- Job: the last, earthed electrode of an ion source. It lets 3,745 ion beamlets out and catches metal sputtered back toward the electrode before it.
- Beamlets: they leave 2 mm holes in a grid 1.15 mm upstream. The holes stand on a triangular lattice of 5.2 mm pitch, one on the axis, all centres within 334 mm. Rows run parallel to the line from the axis to the first pin.
- Seat: a ring on the downstream side whose face is a 2.6 degree cone, starting at 354 mm diameter and sloping away downstream toward its outside. Pressed on it, the grid domes about 2.5 mm upstream; the grid before it domes alike, which keeps the gap.
- Pins: 16, of 4 mm, equally spaced on 374 mm. Spring washers 9 mm across press here with about 200 N each. The pins move out by up to 0.7 mm as their plate warms.
- Keep 1.5 mm from a live ring of 388 mm bore.
- Up to 400 °C, in vacuum, under ion impact.
- 40 a year.

The grid must stay centred while it and its pins grow by different amounts, and its rim must bend onto the cone without damage. I choose molybdenum sheet, 0.8 mm: it stands the heat and grows only about 0.4 mm on the pin radius.

The holes are 4 mm, which gives each beamlet 1 mm all round to spread after its 2 mm hole. That leaves webs of 1.2 mm, wider than the sheet is thick, so they survive cutting.

Sixteen radial slots, 6 x 4.1 mm, fit the pins. Each pin has 1 mm of travel either way along the radius but only 0.05 mm sideways, so together they hold the centre. The outside is 384 mm, which leaves 2 mm of metal beyond the slots, supports the washers fully and clears the live ring by 2 mm.

At 40 a year the blank is laser cut flat, stress relieved and polished. The clamping bends it, so no dishing die is needed.

The part in CadQuery (millimetres):

```python
"""Decelerator grid."""

from math import hypot, radians, sin
import cadquery as cq

BODY_D = 582
MOUTH_D = 354
DECEL_D = 384
GRID_T = 0.8
BEAM_D = 334
HOLE_PITCH = 5.2
DECEL_HOLE = 4
ROW = HOLE_PITCH * sin(radians(60))
INNER_PCD = 424
OUTER_PCD = 444
DECEL_SLOT = (6, 4.1)


def beam_row(j):
    """The centres of row j of the beam holes, which stand on a 60 degree lattice."""
    n = round(BEAM_D / HOLE_PITCH)
    row = [(HOLE_PITCH * (i + j % 2 / 2), j * ROW) for i in range(-n, n)]
    return [p for p in row if hypot(*p) < BEAM_D / 2]


def grid_blank(d, slots_d, slot):
    """A grid's rim: radial slots on its pins keep it centred as it grows."""
    return (
        cq.Workplane("XY")
        .circle(d / 2)
        .polarArray(slots_d / 2, 0, 360, 16)
        .slot2D(*slot)
        .extrude(GRID_T)
    )


rows = 9

blank = grid_blank(DECEL_D, MOUTH_D + OUTER_PCD - INNER_PCD, DECEL_SLOT)
last, bands = rows * round(DECEL_D / 2 / (rows * ROW)), []
for middle in range(-last, last + 1, rows):  # the holes stand in bands of so many rows
    strip = cq.Workplane("XY", origin=(0, middle * ROW, 0)).rect(BODY_D, rows * ROW).extrude(GRID_T)
    face = blank.intersect(strip).faces("<Z").val()
    beam = [
        cq.Wire.makeCircle(DECEL_HOLE / 2, cq.Vector(*p), cq.Vector(0, 0, 1))
        for j in range(rows)
        for p in beam_row(middle - rows // 2 + j)
    ]
    bands.append(
        cq.Solid.extrudeLinear(face.outerWire(), [*face.innerWires(), *beam], cq.Vector(0, 0, GRID_T))
    )

result = cq.Workplane(obj=bands[0].fuse(*bands[1:]))
```
